- Carries one wheel of a small robot and joins it to its gear.
- Datum: the axle's inner end, z outward.
- Two bronze bushes, bore 4: z = -0.15 to 4.65 and z = 10.25 to 15.05. Their flanges face each other.
- Gear between them: hub 5 long, bore 4.94, plastic.
- Wheel hub: begins at z = 15.9 and needs a positive drive. An M2 screw holds it from the outer end, with its head 1.8 beyond the axle.
- Load: 30 N across the axle at z = 8.5, where the tyre's middle lies; it reaches the axle through the wheel hub. Torque up to 47 mN m.
- Side pushes both ways must be taken without clips.
- Damp, hair and saliva indoors.
- Quantity: 40,000 a year, two in each robot.

Saliva rules out plain steel. Stainless 303 turns and taps well, and 40,000 a year suits bar work: turning, knurling and tapping in one set-up, then one milled flat.

The 5 mm bar itself forms the gear's seat, from z = 5 to 10, and its knurl bites into the gear's bore. The shoulders at both ends of the seat stop at the bush flanges, with 0.6 mm of play in all, so no clip is needed.

The journals are 3.96 mm across for the 4 mm bushes. From z = 16 a flat, 1.5 mm off centre, drives the wheel, and an M2 thread 5 mm deep takes its screw.

The weakest place is the tapped end with its flat. Even if it took the whole moment at z = 17.5, 30 N × 9 mm on a 4.7 mm³ section would give under 60 MPa.

CAD program (OpenSCAD, mm):

```openscad
// Stub axle. The gear's seat is the bar itself, knurled; its shoulders locate the axle between the bushes.

$fn = 96;

AXLE_D = 4;
AXLE_PLAY = 0.04;
SEAT_D = 5;
HUB_FLAT = 1.5;
// where each step begins
AXLE_SEAT = 5;
AXLE_JOURNAL = 10;
AXLE_HUB = 16;
AXLE_L = 22.5;
AXLE_THREAD = 5;
SEAT_CHAMFER = 0.2;
eps = 0.01;

r = (AXLE_D - AXLE_PLAY) / 2;
seat = SEAT_D / 2;
thread = AXLE_L - AXLE_THREAD;

// A solid of revolution from [radius, height] corners.
module turned(profile) {
    rotate_extrude() polygon(profile);
}

difference() {
    turned([
        [0, 0], [r - 0.3, 0], [r, 0.3], [r, AXLE_SEAT],
        [seat, AXLE_SEAT], [seat, AXLE_JOURNAL - SEAT_CHAMFER], [seat - SEAT_CHAMFER, AXLE_JOURNAL],
        [r, AXLE_JOURNAL], [r, AXLE_L - 0.3], [r - 0.3, AXLE_L], [0, AXLE_L]
    ]);

    translate([-AXLE_D, HUB_FLAT, AXLE_HUB])
        cube([2 * AXLE_D, AXLE_D, AXLE_L - AXLE_HUB + eps]);

    // M2
    turned([
        [0, AXLE_L + eps], [1, AXLE_L + eps], [1, thread],
        [0.8, thread], [0.8, thread - 1], [0, thread - 1.5]
    ]);
}
```
